Needed: 4,000 floors a year for a vented rack shelf that holds loose equipment in dry rooms. Measure from the floor's front edge, its centreline and its underside.

- Side walls of 2 mm steel stand 220.5 mm from the centreline. Their first 28 mm reach 11 mm below the underside and can be joined to the floor.
- From 32 to 549 mm back, ledges support the underside from 206.5 mm outward. Their folds start to rise at 218.5 mm.
- Three steel channels, 16 mm wide and 424 mm long, are joined underneath, centred 110.25, 274.5 and 438.75 mm back.
- Assembly pins: made to enter 3 mm holes, 209 mm either side, 25 mm back.
- Load: 25 kg spread over everything or the rear half; 250 N sideways.
- Room below: 11 mm.
- Open area at least 5%; pass 5 mm ties; rear stop at least 10 mm high; front and rear edges safe for hands.
- Bare mass at most 2.1 kg.

At 1 mm, steel sheet keeps this floor near 1.9 kg; 1.5 mm would exceed the mass limit. It spans 164 mm between channels. With 25 kg on the rear half, bending there is about 55 MPa across a row of slots, well below the 140 MPa at which DC01 may start to yield.

One turret tool punches all 100 slots, 30 x 6 mm at 45 degrees, which open 7.2%. Their pattern leaves at least 17 mm of solid sheet over each channel for welding.

The front folds down 12 mm overall and the rear folds up to stand 12 mm above the floor. Both stiffen the edges and end in 6 mm inward hems, so no raw edge meets a hand.

The first 28 mm is 441 mm wide and meets the walls for a weld that carries side load. Behind that the width drops to 436 mm, clearing the ledges' folds by 0.5 mm a side. Two 3 mm holes take the assembly pins.

The part in FreeCAD (millimetres):

```python
"""Deck. Its underside lies at z = 11, and the front flange's foot at z = 0."""

import math

import FreeCAD as App
import Part
from FreeCAD import Vector

HEIGHT = 87.9
BODY_W = 445  # passes the 450 between the posts
DEPTH = 549
CORNER_R = 2  # on corners that hands meet
DECK_T = 1  # sheet thickness
DECK_R = 1  # inside bend radius
DECK_W = 436  # clears the ledges' folds; along the heels the deck reaches from wall to wall
DECK_TOP = 12  # the front flange turns down from here to z = 0
DECK_Z = DECK_TOP - DECK_T
LIP_H = 13
HEM_L, HEM_R = 6, 0.5  # flange and lip are hemmed inward, for hands and cables
VENT_L, VENT_W, VENT_ANGLE = 30, 6, 45
VENT_PITCH, VENT_COLUMNS = 40, 10
BAND_PITCH, BANDS, BAND_ROWS = 109.5, 5, 2
JIG_D, JIG_X, JIG_Y = 3, 209, 25  # for the pins of the welding jig
SIDE_T = 2  # thickness of the side walls
INNER_W = BODY_W - 2 * SIDE_T
LEDGE_W = 16  # the flange that carries the deck
HEEL_Y = 28  # so far back each side wall has a heel, which runs down to z = 0

lip_top, hem = DECK_Z + LIP_H, HEM_R + DECK_T
bend = DECK_R + DECK_T  # outside bend radius


def point(y, z):
    return Vector(-INNER_W / 2, y, z)


def arc(y, z, radius, start, end):
    """Start, middle and end of an arc about (y, z), with angles from +y towards +z."""
    angles = [math.radians(a) for a in (start, (start + end) / 2, end)]
    return [point(y + radius * math.cos(a), z + radius * math.sin(a)) for a in angles]


# Front flange down, rear lip up, each with its hem
outline = [
    arc(hem, hem, HEM_R, 0, -180),
    arc(bend, DECK_TOP - bend, DECK_R, 180, 90),
    arc(DEPTH - bend, DECK_Z + bend, bend, -90, 0),
    arc(DEPTH - hem, lip_top - hem, hem, 0, 180),
    [point(DEPTH - 2 * hem, lip_top - HEM_L)],
    [point(DEPTH - hem - HEM_R, lip_top - HEM_L)],
    arc(DEPTH - hem, lip_top - hem, HEM_R, 180, 0),
    arc(DEPTH - bend, DECK_Z + bend, DECK_R, 0, -90),
    arc(bend, DECK_TOP - bend, bend, 90, 180),
    arc(hem, hem, hem, 180, 360),
    [point(2 * hem, HEM_L)],
    [point(hem + HEM_R, HEM_L)],
]
edges = []
for points, following in zip(outline, outline[1:] + outline[:1]):
    if len(points) == 3:
        edges.append(Part.Arc(*points).toShape())
    edges.append(Part.LineSegment(points[-1], following[0]).toShape())
deck = Part.Face(Part.Wire(edges)).extrude(Vector(INNER_W, 0, 0))

# Edge, set back behind the heel
setback = [
    Part.makeBox(LEDGE_W, DEPTH, HEIGHT, Vector(x, HEEL_Y, 0))
    for x in (-DECK_W / 2 - LEDGE_W, DECK_W / 2)
]
deck = deck.cut(setback)
hem_ends = HEM_L, lip_top - HEM_L
corners = [
    e
    for e in deck.Edges
    if abs(e.Length - DECK_T) < 0.01
    and any(abs(e.CenterOfMass.z - z) < 0.01 for z in hem_ends)
]
deck = deck.makeFillet(CORNER_R, corners)

# Vents in bands of two rows, and the jig holes
s, r = (VENT_L - VENT_W) / 2, VENT_W / 2
slot = Part.Wire([
    Part.LineSegment(Vector(-s, -r, 0), Vector(s, -r, 0)).toShape(),
    Part.Arc(Vector(s, -r, 0), Vector(s + r, 0, 0), Vector(s, r, 0)).toShape(),
    Part.LineSegment(Vector(s, r, 0), Vector(-s, r, 0)).toShape(),
    Part.Arc(Vector(-s, r, 0), Vector(-s - r, 0, 0), Vector(-s, -r, 0)).toShape(),
])
vent = Part.Face(slot).extrude(Vector(0, 0, DECK_T))
vent = vent.rotated(Vector(0, 0, 0), Vector(0, 0, 1), VENT_ANGLE)
holes = []
for band in range(BANDS):
    y = DEPTH / 2 + (band - (BANDS - 1) / 2) * BAND_PITCH
    for row in range(BAND_ROWS):
        for column in range(VENT_COLUMNS):
            dx = (column - (VENT_COLUMNS - 1) / 2) * VENT_PITCH
            dy = (row - (BAND_ROWS - 1) / 2) * VENT_PITCH
            holes.append(vent.translated(Vector(dx, y + dy, DECK_Z)))
for x in (-JIG_X, JIG_X):
    holes.append(Part.makeCylinder(JIG_D / 2, DECK_T, Vector(x, JIG_Y, DECK_Z)))
deck = deck.cut(holes)

result = deck
Part.show(result)
```
